A cabinet door is held shut by a quarter-turn latch. Its cam needs something on the door post to pull against.

Datum: x = 0 on the post's side face, positive into the post; y = 0 on the cam's bearing face, positive into the cabinet; z = 0 at the spindle's height.

- Spindle at x = -49. The cam is 24 mm wide and 4 mm thick, fills y 0 to 4 when shut, and its tip reaches x = -3.
- It swings up from hanging to level.
- The door may still stand 2 mm ajar when the cam arrives, and must be drawn in.
- The post is a steel tube with a 3 mm wall, from y = -7 to 33. Its corners are rounded by 4 mm, so its side face is flat from y = -3 to 29. The joint is permanent, and the post is coated afterwards.
- Someone pulling at the locked door loads the cam with 300 N toward -y.
- 100 a year.

This is a small tab that needs a flat for the cam and a ramp below it. A 12 mm wide strip of 3 mm S235, laser-cut and bent once, gives both and welds straight to the post. The bead runs along the flat's door side. On the cam's side it stays above z = 13 and below z = -13, because between these the cam's tip passes within 3 mm of the post.

The strip reaches from the post to x = -12, so the cam overlaps it by 9 mm. The flat runs up to z = 20, beyond the level cam's upper edge at 12. From z = -16 down to -36 the strip leans 5 mm toward the door. The rising cam meets that ramp even with the door 2 mm ajar, and draws it in.

Under the pull the cam bends a little and bears on the strip's free edge, 12 mm from the weld. Counting only the 24 mm behind the cam, 300 × 12 / (24 × 3² / 6) = 100 MPa, well inside mild steel's yield of 235. The pull also tries to open the joint on the cam's side, where only the beads above and below the cam hold it, so neither may be left out. With 7 mm of bead at each, a throat of 2 mm and the strip's 3 mm as lever, they carry 300 × 12 / 3 = 1200 N, or 1200 / (2 × 7 × 2) = 43 MPa.

The model, in OpenSCAD:

```openscad
/* Latch keeper. The cam bears on y = 0, and comes up over the ramp at its lower end. */

$fn = 96;

KEEPER_T = 3;
KEEPER_WIDTH = 12;

path = [[-5, -36], [0, -16], [0, 20]];  // the cam's face, in (y, z)

function arc(centre, r, from, to) =
    let (steps = ceil($fn * abs(to - from) / 360))
    [for (i = [0 : steps])
        let (a = from + (to - from) * i / steps)
        centre + r * [cos(a), sin(a)]];

// The section of a bent sheet: path is one face, its last leg upright, and the metal lies to its left.
module folded(path, t, r) {
    ramp = path[1] - path[0];
    bend = atan2(ramp.x, ramp.y);
    centre = path[1] + (r + t) * [-1, tan(bend / 2)];
    polygon(concat(
        [path[0]],
        arc(centre, r + t, -bend, 0),
        [path[2], path[2] - [t, 0]],
        arc(centre, r, 0, -bend),
        [path[0] + t * [-cos(bend), sin(bend)]]
    ));
}

translate([-KEEPER_WIDTH, 0, 0])
    rotate([90, 0, 90])
        linear_extrude(KEEPER_WIDTH)
            folded(path, KEEPER_T, KEEPER_T);
```
